Under each of a survey boat's two thrusters, this piece keeps stones and weed off the duct and carries the stern ashore, in fresh and salt water; 120 a year. From the middle of the thruster's four mounting screws, on the underside of their plate (148 wide, M6 screws on 128 x 44), the duct's axis runs 50 below; the duct is 97 across from 26 ahead to 26 behind, and the hull's flat bottom lies 32 below, with two M6 threads 102 apart at 231 ahead. From 207 ahead the bottom climbs aft at 16 degrees into the thruster's recess, which is 168 wide. It stands on the ground with 410 N, takes 950 N from a stone met from ahead and below, and must let water through to the propeller.

One blank of 2.5 mm 316 sheet, cut by laser and bent, makes both stirrup and skid. The stirrup is 101 wide inside, so the duct has 2 on each side and 5 below. From its floor the skid runs forward and climbs at 24 degrees to the hull's bottom, so the boat rides over what it meets.

Two slots in the ramp feed the propeller, and a window in each side lets in more. Plain bars would be weak, so the ramp has four ribs 20 high: one along each edge, and two that make the middle bar a channel 40 wide. With 950 N in the middle of the ramp, which is 176 long, 950 x 176 / 4 over about 485 mm³ for the middle bar alone gives 86 MPa, against some 205 MPa yield. The short flat necks at the slots' ends, 16 from the ramp's end, are weaker, and set the middle bar's width. With a bar 26 wide they would be 33.5 wide together and take 475 x 16 over 35 mm³, which is 217 MPa, so they would yield. With 40 they are 47.5 wide together and take 475 x 16 over 49.5 mm³, which is 154 MPa if they share the load evenly. They still need a load test. Each slot keeps 18 clear for the water.

Tumbling takes off the sharp edges, and passivating follows.

CAD program (CadQuery, mm):

```python
"""Thruster guard. A stirrup round the duct, on which the boat stands ashore. Its skid runs up to the hull's bottom, so that it rides over weed and stones.

The skid's ramp has four ribs: one bent up along each edge, and two out of its slots, which make the middle bar a keel.

z = 0 is the stirrup's underside, 106 below the underside of the thruster's plate; x and y start from the middle of the four mounting screws, and -y is ahead."""

import math
import cadquery as cq

M6_CLEAR = 6.6
TUNNEL_Z = 40
CORNER_R = 6
MOUNT_T = 8
MOUNT_W = 148
MOUNT_L = 70
MOUNT_SCREWS = (128, 44)
GUARD_T, GUARD_R, GUARD_W, GUARD_H, GUARD_WINDOW = 2.5, 2.5, 106, 106, (70, 40)
GUARD_Z = TUNNEL_Z - MOUNT_T - GUARD_H
SKID_KNEE, SKID_SLOPE = -48, 24
RIB_L, RIB_H, RIB_CHAMFER, KEEL_W, SLOT_EDGE = 144, 20, 12, 40, 38  # the keel's width strengthens the flat necks at the slots' ends
TOE, TOE_Y, TOE_PITCH = (122, 24), -231, 102


def tan(degrees):
    return math.tan(math.radians(degrees))


def strip(plane, points, thickness, radius, width):
    """Bent sheet along a middle line, centred on the plane."""
    points = [cq.Vector(*p) for p in points]
    ways = [(b - a).normalized() for a, b in zip(points, points[1:])]
    normals = [cq.Vector(-w.y, w.x) * (thickness / 2) for w in ways]

    # the ends of the straight runs, each with its offset to the sheet's face
    line = [(points[0], normals[0])]
    for i, corner in enumerate(points[1:-1]):
        setback = (radius + thickness / 2) * math.tan(ways[i].getAngle(ways[i + 1]) / 2)
        line.append((corner - ways[i] * setback, normals[i]))
        line.append((corner + ways[i + 1] * setback, normals[i + 1]))
    line.append((points[-1], normals[-1]))

    there = [((p + n).x, (p + n).y) for p, n in line]
    back = [((p - n).x, (p - n).y) for p, n in reversed(line)]
    section = cq.Workplane(plane).workplane(offset=-width / 2).moveTo(*there[0])
    for face in (there, back):
        if face is back:
            section = section.lineTo(*face[0])
        for bend_start, bend_end in zip(face[1::2], face[2::2]):
            section = section.lineTo(*bend_start).tangentArcPoint(bend_end, relative=False)
        section = section.lineTo(*face[-1])
    return section.close().extrude(width)


def channel(left, right, height, thickness, radius, length):
    """A channel that stands on its web, by its outside sizes."""
    a, b, web = left + thickness / 2, right - thickness / 2, thickness / 2
    return strip("XZ", [(a, height), (a, web), (b, web), (b, height)], thickness, radius, length)


SKID_W, SKID_RISE = GUARD_W - 2 * (GUARD_T + GUARD_R), -GUARD_Z - GUARD_T
SKID_RUN = SKID_RISE / tan(SKID_SLOPE)
RAMP = cq.Location(
    cq.Vector(0, SKID_KNEE - SKID_RUN / 2, (GUARD_T + SKID_RISE) / 2), cq.Vector(1, 0, 0), -SKID_SLOPE
) * cq.Location(cq.Vector(0, 0, -GUARD_T / 2))  # the middle of the ramp's underside


def ramp_slots():
    """Two slots let the water through to the duct; their corners are the reliefs of the keel's bends."""
    inner = KEEL_W / 2 - GUARD_R - 1.5 * GUARD_T
    slots = (
        cq.Workplane("XY")
        .rarray(SLOT_EDGE + inner, 1, 2, 1)
        .box(SLOT_EDGE - inner, RIB_L + 2 * GUARD_T, 2 * (GUARD_T + 1))
        .edges("|Z")
        .fillet(GUARD_T / 2)
    )
    return cq.Workplane(obj=slots.val().moved(RAMP))


def ramp_ribs(width):
    """A channel along the ramp, with its two ribs toward the hull."""
    ribs = (
        channel(-width / 2, width / 2, RIB_H, GUARD_T, GUARD_R, RIB_L)
        .edges("|X")
        .edges(">Z")
        .chamfer(RIB_CHAMFER)
    )
    return cq.Workplane(obj=ribs.val().moved(RAMP))


side, floor, top = (GUARD_W - GUARD_T) / 2, GUARD_T / 2, GUARD_H - GUARD_T / 2

stirrup = (
    strip(
        "XZ",
        [(-MOUNT_W / 2, top), (-side, top), (-side, floor), (side, floor), (side, top), (MOUNT_W / 2, top)],
        GUARD_T, GUARD_R, MOUNT_L,
    )
    .edges("|Z")
    .edges("<X or >X")
    .fillet(CORNER_R)
)

skid = strip(
    "YZ",
    [(0, floor), (SKID_KNEE, floor), (SKID_KNEE - SKID_RUN, floor + SKID_RISE), (TOE_Y, floor + SKID_RISE)],
    GUARD_T, GUARD_R, SKID_W,
)

toe = (
    cq.Workplane("XY", origin=(0, TOE_Y, SKID_RISE))
    .rect(*TOE)
    .extrude(GUARD_T)
    .edges("|Z")
    .fillet(CORNER_R)
    .faces(">Z")
    .workplane(origin=(0, TOE_Y, SKID_RISE + GUARD_T))
    .rarray(TOE_PITCH, 1, 2, 1)
    .hole(M6_CLEAR)
)

window = (
    cq.Workplane("YZ", origin=(-GUARD_W / 2, 0, GUARD_H / 2))
    .slot2D(*GUARD_WINDOW, 90)
    .extrude(GUARD_W)
)

guard = (
    stirrup
    .union(skid)
    .union(toe)
    .union(ramp_ribs(GUARD_W))
    .cut(ramp_slots())
    .union(ramp_ribs(KEEL_W))
    .cut(window)
    .faces(">Z")
    .workplane(origin=(0, 0, GUARD_H))
    .rarray(*MOUNT_SCREWS, 2, 2)
    .hole(M6_CLEAR, GUARD_T)
)

result = guard
```
